Six keys of a rubber keypad show a lit dot, and this small part brings the light to the key's top from an LED shining through a 2.1 mm hole in the circuit board, 9.2 mm behind that top. It travels with its key by 0.76 mm and must never touch the board. The key is soft silicone and can be bored to suit, but the contact ring at its rear end, 7 mm across and 8.4 mm behind the top, needs a wall of at least 1.5 mm round the light path. Fitting is by hand from behind; damp cloths wipe the front, so the joint must keep water out. 30,000 are needed a year.

At 30,000 a year a clear polycarbonate injection moulding is cheap, and its ends come from the mould without polishing.

The stem is 3.8 mm at its thickest and narrows by half a degree a side toward the key's top, for release and for easy entry. A 3.6 mm bore in the key stretches over it and seals, and leaves the contact ring a 1.7 mm wall.

A collar 4.4 mm across and 1 mm thick sits at the rear end. Shut in a groove in the rubber, it keeps the pipe from creeping forward or back. The mould parts under this collar, so there is no undercut, and the gate's scar falls on the collar's edge.

The pipe is 6 mm long. That leaves 3.2 mm to the board at rest and 2.4 mm with the key down.

CAD program (FreeCAD, mm):

```python
"""Light pipe."""

import math

import FreeCAD as App
import Part
from FreeCAD import Vector

BORE_DRAFT = 0.5
PIPE_D = 3.8
PIPE_L, COLLAR_D, COLLAR_T = 6, 4.4, 1


def peg(d, z0, z1, angle=BORE_DRAFT):
    """A round post or bore that is d across at z0 and narrows toward z1."""
    length = abs(z1 - z0)
    end_radius = d / 2 - length * math.tan(math.radians(angle))
    return Part.makeCone(d / 2, end_radius, length, Vector(0, 0, z0), Vector(0, 0, z1 - z0))


pipe = peg(PIPE_D, PIPE_L - COLLAR_T, 0)
pipe = pipe.fuse(peg(COLLAR_D, PIPE_L - COLLAR_T, PIPE_L)).removeSplitter()

result = pipe
Part.show(result)
```
